A power module on a server's main board loses 8 W and needs help to shed it. Its top is flat, 31.6 mm across the air stream and 20 mm along it, and may reach 125 °C.

The worse of the two modules in each server stands behind the processor's sink, in air of about 67 °C at 3 m/s. The processor's own air passes from 9 mm above the module's top upwards, and this piece must stay out of it. The module has no holes or clips, and the board round it is full, so nothing may overhang the top. That makes 40,000 pieces a year.

With 9 mm of height and a constant air direction, a straight-finned profile is the natural shape. I extrude it in aluminium 6063 and saw it to 20 mm. No machining follows, and the flat base can be glued to the module with thermal adhesive.

It covers the module's top exactly, 31.6 x 20 mm. The base is 2 mm thick, and ten fins of 1 mm bring the total height to 8 mm, 1 mm below the processor's air. The gaps are 2.4 mm wide and 6 mm deep, an easy ratio for an extrusion die.

The exposed area is about 31 cm². At 3 m/s a short plate gives about 48 W/m²K, so the sink runs 8 / (48 x 0.0031) = 54 K above the air, at about 121 °C. That is a thin margin. The board also takes some heat, but I would measure this module first.

The part in CadQuery (millimetres):

```python
"""Regulator sink."""

import cadquery as cq

REGULATOR = (31.6, 20, 5)


def regulator_sink_section(fins=10, fin=1, base=2, high=8):
    x, pitch = REGULATOR[0] / 2, (REGULATOR[0] - fin) / (fins - 1)
    teeth = [(k * pitch - x + dx, z) for k in range(fins) for dx, z in ((0, base), (0, high), (fin, high), (fin, base))]
    return [(x, 0), (-x, 0), *teeth[1:-1]]


sink = (
    cq.Workplane("XZ")
    .workplane(offset=-REGULATOR[1] / 2)
    .polyline(regulator_sink_section())
    .close()
    .extrude(REGULATOR[1])
)

result = sink
```
